- Joins the upper ends of two pivot screws on a folding propeller, so that the blades' pull doesn't bend them apart.
- Screws: 6 mm ground shoulders, 44 mm between centres. At 6,100 rpm each pulls outward on this part with 1.2 kN.
- The part sits on two sleeves, 9.9 mm outside. Each shoulder rises 3.0 mm above its sleeve, then becomes an M5 thread with a 10 mm washer and a lock nut.
- Tightening the nut must clamp part, sleeve and yoke solid.
- Level with the sleeves' tops lie shims, 16 mm outside, on which the blades turn; they need backing.
- Must not unbalance the rotor.
- 1,200 a year, outdoors in crop spray.

This is a flat link in tension, so it is laser cut from 6061 sheet. The two holes are then reamed to 6.03 mm in a jig that holds their 44 mm spacing, because a cut hole alone would let the screws lean before the plate took load.

Thickness follows from the shoulder. At 3.42 mm the plate stands 0.42 mm above it, so the nut bears on the plate and not on the screw's step. The 3 mm of shoulder inside the hole carries 1,200 / (6 x 3) = 67 MPa.

The ends are 17 mm wide and back the whole 16 mm shim. Across a hole that leaves (17 - 6.03) x 3.42 = 37.5 mm², or 32 MPa. Between the ends the plate narrows to 12 mm with 8 mm fillets, which saves weight and still leaves 41 mm². It is symmetrical both ways, so it adds no unbalance by its shape.

CAD program (FreeCAD, mm):

```python
"""Prop plate. It ties the two pivots together; each pulls outward on it with 1.2 kN."""

import math

import FreeCAD as App
import Part
from FreeCAD import Vector

TIE_T = 3.42
SLIP = 0.03  # between a pilot or pin and its bore
PIVOT_R = 22
PIVOT_D = 6
TIE_END_R, TIE_WAIST = 8.5, 12
TIE_HOLE = PIVOT_D + SLIP
FILLET_R = 8

# fillet between the waist and the round end, in the +x +y quarter
pivot = Vector(PIVOT_R, 0, 0)
fillet_y = TIE_WAIST / 2 + FILLET_R
fillet_x = PIVOT_R - math.sqrt((TIE_END_R + FILLET_R) ** 2 - fillet_y ** 2)
center = Vector(fillet_x, fillet_y, 0)
to_pivot = (pivot - center).normalize()
on_waist = Vector(fillet_x, TIE_WAIST / 2, 0)
on_end = center + to_pivot * FILLET_R
middle = center + (to_pivot + Vector(0, -1, 0)).normalize() * FILLET_R


def at(p, sx, sy):
    return Vector(sx * p.x, sy * p.y, 0)


def arc(a, b, c):
    return Part.Arc(a, b, c).toShape()


tip = Vector(PIVOT_R + TIE_END_R, 0, 0)
plan = Part.Wire([
    arc(at(on_end, 1, -1), tip, on_end),
    arc(on_end, middle, on_waist),
    Part.LineSegment(on_waist, at(on_waist, -1, 1)).toShape(),
    arc(at(on_waist, -1, 1), at(middle, -1, 1), at(on_end, -1, 1)),
    arc(at(on_end, -1, 1), at(tip, -1, 1), at(on_end, -1, -1)),
    arc(at(on_end, -1, -1), at(middle, -1, -1), at(on_waist, -1, -1)),
    Part.LineSegment(at(on_waist, -1, -1), at(on_waist, 1, -1)).toShape(),
    arc(at(on_waist, 1, -1), at(middle, 1, -1), at(on_end, 1, -1)),
])
plate = Part.Face(plan).extrude(Vector(0, 0, TIE_T))

for x in (-PIVOT_R, PIVOT_R):
    plate = plate.cut(Part.makeCylinder(TIE_HOLE / 2, TIE_T + 2, Vector(x, 0, -1)))

result = plate
Part.show(result)
```
